- Closes the side of a pallet cart's chain deck and keeps fingers from the chains; lifted off by hand for service. Datum: cart's middle on the floor; x outward, y along, z up, mm.
- Housings: walls at y = ±610, which stay in place. Their feet reach x = 672, up to z = 433.3; their floor's top is at 431.4.
- Fixing edges at x = 688.1, y = ±465.7, with M6 threads at z = 470 and 535.
- Chains at y = ±425, 36 wide, turn round x = 564, z = 569.4 with an outer radius of 60.6.
- Shelves end at x = 635, from |y| = 451 outward, z = 609 to 615.
- Pallets pass at z = 630. Nothing may pass x = 700.
- 48 a year.

A folded tray of 1.9 mm sheet is light enough to lift and stiff along its length. It is 1,218 mm long, 1 mm clear of each housing wall, and stands from z = 432 to 620, below the pallets. Four M6 screws go in from outside, so the housings stay shut. The face lies at x = 690.

The top flange does the guarding. Generally it is 50 mm wide and ends 5 mm short of the shelves. Between y = ±448, clear of the shelves, it widens to 84 mm and reaches over the turning chains. Its edge at x = 606 lies 64.3 mm from the idler's axis, so only 3.7 mm stays open above the chain.

The bottom lip is just 14 mm, because the housings' feet begin 18 mm behind the face. The ends return 70 mm. Hands hold every edge, so all are broken before painting.

The part in CadQuery (millimetres):

```python
"""Side cover. Here x = 0 is its outer face, at x = 690 on the cart, and z = 0 its lower edge, at z = 432; y is the cart's."""

import cadquery as cq

COVER_T = 1.9
BEAM_T = 6.35
DOUBLER_T = 12.7
BEND_R = {COVER_T: 2}
CLEAR = {3: 3.4, 4: 4.5, 5: 5.5, 6: 6.6, 8: 9, 10: 11, 12: 13.5, 16: 17.5}
FRAME_L = 1590
END_Y = FRAME_L / 2
STRAND_Y = 425
WEB_OFF = 28  # from the middle of a strand to the web of its beam
WEB_Y = STRAND_Y + WEB_OFF
WEB_OUT = WEB_Y + BEAM_T
HOOD_D = 185
WALL_Y = END_Y - HOOD_D
SIDE_COVER_H = 188
SIDE_COVER_TOP = 50
SIDE_COVER_END = 70
SIDE_COVER_Z = 432
NIP_COVER = (84, 448)  # over the strands and between them the top flange is wider, and keeps fingers from the chains
SIDE_COVER_Y = WALL_Y - 1
SIDE_SCREW_Y = WEB_OUT + DOUBLER_T / 2
SIDE_SCREW_ZS = (470, 535)
SIDES = (-1, 1)


def bent(plane, t, start, low, high, end):
    """The section of bent sheet: a web at x = 0 from low to high, with flanges that reach to start and end."""
    outer = BEND_R[t] + t
    return (
        plane.moveTo(start, low)
        .lineTo(-outer, low)
        .tangentArcPoint((0, low + outer), relative=False)
        .lineTo(0, high - outer)
        .tangentArcPoint((-outer, high), relative=False)
        .lineTo(end, high)
        .lineTo(end, high - t)
        .lineTo(-outer, high - t)
        .tangentArcPoint((-t, high - outer), relative=False)
        .lineTo(-t, low + outer)
        .tangentArcPoint((-outer, low + t), relative=False)
        .lineTo(start, low + t)
        .close()
    )


t, corner, half = COVER_T, 5, SIDE_COVER_Y

flanges = bent(cq.Workplane("XZ"), t, -14, 0, SIDE_COVER_H, -SIDE_COVER_TOP).extrude(half - corner, both=True)
ends = bent(
    cq.Workplane("XY", origin=(0, 0, corner)), t, -SIDE_COVER_END, -half, half, -SIDE_COVER_END
).extrude(SIDE_COVER_H - 2 * corner)
nip_cover = (
    cq.Workplane("XY", origin=(-(NIP_COVER[0] + SIDE_COVER_TOP) / 2, 0, SIDE_COVER_H - t))
    .rect(NIP_COVER[0] - SIDE_COVER_TOP, 2 * NIP_COVER[1])
    .extrude(t)
)
screw_holes = (
    cq.Workplane("YZ")
    .pushPoints([(s * SIDE_SCREW_Y, z - SIDE_COVER_Z) for s in SIDES for z in SIDE_SCREW_ZS])
    .circle(CLEAR[6] / 2)
    .extrude(-t)
)

cover = flanges.union(ends).union(nip_cover).cut(screw_holes)

result = cover
```
